This fitting joins a glue cartridge to the valve beneath it, and clamps the holder's cup between itself and the valve. Take z up from the cup's inner floor.

The cup is 52 mm wide inside. Its floor is 4 mm thick with a 14.5 mm hole and a recess, 19.5 wide and 1.6 deep, for a 15 x 2 ring. The valve's top is at z -4: an M14 x 1 thread down to z -11.5, then a 10 mm bore from z -13.6. In that bore slides a hollow stem with a 5 mm passage. Its end rests at z -19 and must be stopped after 1 mm of lift, with about 150 N behind it.

The cartridge has an M15 x 1.5 nozzle, 10 mm long, under a flat shoulder. Users cut its tip at any angle. Glue is at 4.5 bar. 300 a year.

One turned piece does all the jobs, which keeps the glue's path straight and the stop's position exact. It is 303 stainless, because the moving stem strikes it.

The nose ends at z -18, which gives the 1 mm lift. At 9.92 mm it fits the 10 mm bore, and a ring in its groove keeps glue out of the thread. The M14 thread gets about 6 mm of hold in the valve. A 30 mm flange covers the floor ring and clamps the cup.

Since the nozzle's tip can't be trusted to seal, I seal on its shoulder: an 18 x 2 ring lies in a face groove 1.5 mm deep and is squeezed by a quarter. The nozzle's hole is 12.5 mm deep, so the shoulder lands before the tip does. That sets the flange's height at 15 mm, with 2.5 mm left below the hole.

The top 8 mm is a 27 mm hexagon, which a socket reaches down the cup.

The part in CadQuery (millimetres):

```python
"""Outlet adapter. Takes the cartridge's M15 x 1.5 nozzle, seals on its shoulder, and clamps the cup on the valve. Its nose stops the piston."""

import cadquery as cq

NOZZLE_THREAD = (15, 1.5)
NOZZLE_L = 10
NOZZLE_SEAL, NOZZLE_GLAND = (18, 2), (2.7, 1.5)  # under its moulded shoulder, squeezed 25% however the tip is cut
ADAPTER_D = 30
ADAPTER_H = 15
ADAPTER_THREAD = (14, 1)
ADAPTER_NOSE = 18
ADAPTER_FLATS = 27
STEM_D = 10
STEM_BORE = 5
PLAY = 0.08
STEM_SEAL = (7.5, 1.5)


def spin(profile):
    """Revolves (diameter, z) corners about z."""
    return cq.Workplane("XZ").polyline([(d / 2, z) for d, z in profile]).close().revolve(360, (0, 0, 0), (0, 1, 0))


def groove(root, top, z, width):
    return cq.Workplane("XY", origin=(0, 0, z - width / 2)).circle(top / 2).circle(root / 2).extrude(width)


thread, nose, (width, depth) = ADAPTER_THREAD[0], STEM_D - PLAY, NOZZLE_GLAND
adapter = (
    spin([(0, -ADAPTER_NOSE), (nose - 1, -ADAPTER_NOSE), (nose, 0.5 - ADAPTER_NOSE), (nose, -11), (thread - 1.4, -11), (thread, -10.3),
          (thread, 0), (ADAPTER_D, 0), (ADAPTER_D, ADAPTER_H - 0.5), (ADAPTER_D - 1, ADAPTER_H), (0, ADAPTER_H)])
    .cut(groove(STEM_SEAL[0], STEM_D, 2.5 - ADAPTER_NOSE, 2))
    .cut(groove(NOZZLE_SEAL[0], NOZZLE_SEAL[0] + 2 * width, ADAPTER_H, 2 * depth))
    .faces(">Z").workplane(origin=(0, 0, ADAPTER_H))
    .cboreHole(STEM_BORE, NOZZLE_THREAD[0], NOZZLE_L + 2.5)
)

# a hexagon, for a socket down the cup
flats = (
    cq.Workplane("XY", origin=(0, 0, 7))
    .polarArray(ADAPTER_FLATS / 2 + 2, 30, 360, 6)
    .box(4, 16, ADAPTER_H, centered=(True, True, False))
)

result = adapter.cut(flats)
```
